A robotic mower's outer shell, about 2 kg, floats on four of these supports, so that a bump moves it and a sensor notices. Heights run from the top face of the chassis arm, z = 0.

- The arm is a plate 4 mm thick with a plain round hole of 16 mm.
- The shell's boss ends at z = 31 and is about 7.3 mm across. It takes a 3.9 mm thread-forming screw, driven from below through the support.
- Between boss and screw sit a flanged sleeve (5.5 mm outside, 4 mm long, flange 9.5 × 0.75 mm at the top) and a 9 mm washer at z = 27.
- A 12 mm hole plug closes the lower end.
- The shell must be able to move 8 mm every way and come back.
- Outdoors: sun, rain, frost.
- 240,000 a year, fitted by hand without tools.

The support has to bend 8 mm and return, so it is a hollow rubber column. EPDM stands sun and frost, and pressing suits a plain turned shape.

The outside is about 16 mm and the bore 11 mm, which leaves walls of about 2.7 mm. That bore also lets the 9 mm washer and the driver up to the screw. Below the arm a barb 20.4 mm across buttons through the 16 mm hole, and a collar of 22 mm rests on top, so the 4 mm plate is gripped without a fastener. The barb strips out of the mould as it later strips through the hole.

Near the top a floor 3.8 mm thick takes the clamp. The sleeve leaves only 3.25 mm for it, so the screw squeezes the rubber by 0.55 mm and then tightens against the sleeve. A low rim round the top centres the sleeve's flange.

The model, in build123d:

```python
"""Shell post. Buttoned into the tub's arm at z = 0; it bends when the shell meets something."""

import math
from build123d import *

TUB_WALL = 4
RIM_Z = 140
POST_TOP, POST_NECK, POST_BORE, POST_SLEEVE = 171, 16, 11, 4


def inset(points, d, closed=True):
    """The outline moved by d to its left (inward if it runs counter-clockwise); corner radii follow."""
    out, n = [], len(points)
    for k, p in enumerate(points):
        here = Vector(*p[:2])
        a = (here - Vector(*points[k - 1][:2])).normalized() if closed or k else None
        b = (Vector(*points[(k + 1) % n][:2]) - here).normalized() if closed or k < n - 1 else a
        a = b if a is None else a
        q = here + Vector(-a.Y - b.Y, a.X + b.X) * (d / (1 + a.dot(b)))
        r = p[2] if len(p) > 2 else 0
        out.append((q.X, q.Y, max(r - math.copysign(1, a.cross(b).Z) * d, 0.3)) if r else (q.X, q.Y))
    return out


def plan(points, z=0, d=0, on=Plane.XY):
    """A polygon with rounded corners, d smaller all round, at the height z over a plane."""
    if sum(p[0] * q[1] - p[1] * q[0] for p, q in zip(points, points[1:] + points[:1])) < 0:
        points = points[::-1]
    points, corners = inset(points, d), []
    for k, p in enumerate(points):
        here = Vector(*p[:2], z)
        a, b = ((Vector(*q[:2], z) - here).normalized() for q in (points[k - 1], points[(k + 1) % len(points)]))
        r, half = p[2] if len(p) > 2 else 0, math.acos(max(a.dot(b), -1)) / 2
        run = r / math.tan(half)
        corners.append((here + a * run, here + (a + b).normalized() * (r / math.sin(half) - r), here + b * run) if r else (here,))
    edges = []
    for c, following in zip(corners, corners[1:] + corners[:1]):
        if len(c) == 3:
            edges.append(Edge.make_three_point_arc(*c))
        edges.append(Edge.make_line(c[-1], following[0]))
    return on * Face(Wire(edges))


def lathe(profile):
    """A half section (r, z) to revolve about z."""
    return plan(profile, on=Plane.XZ)


neck, bore, top = POST_NECK / 2, POST_BORE / 2, POST_TOP - RIM_Z
with BuildPart() as post:
    outside = [(neck - 0.5, -TUB_WALL - 4), (neck + 2.2, -TUB_WALL - 0.8), (neck + 2.2, -TUB_WALL), (neck, -TUB_WALL), (neck, 0), (neck + 3, 0), (neck + 3, 2), (neck + 0.2, 5), (neck - 0.2, top + 2, 1)]
    under = top - POST_SLEEVE - 0.55  # the washer squeezes its floor until it meets the sleeve
    revolve(lathe(outside + [(4.9, top + 2), (4.8, top - 0.75), (2.75, top - 0.75), (2.75, under), (bore - 0.3, under), (bore, -TUB_WALL - 4)]), Axis.Z)

result = post.part
```
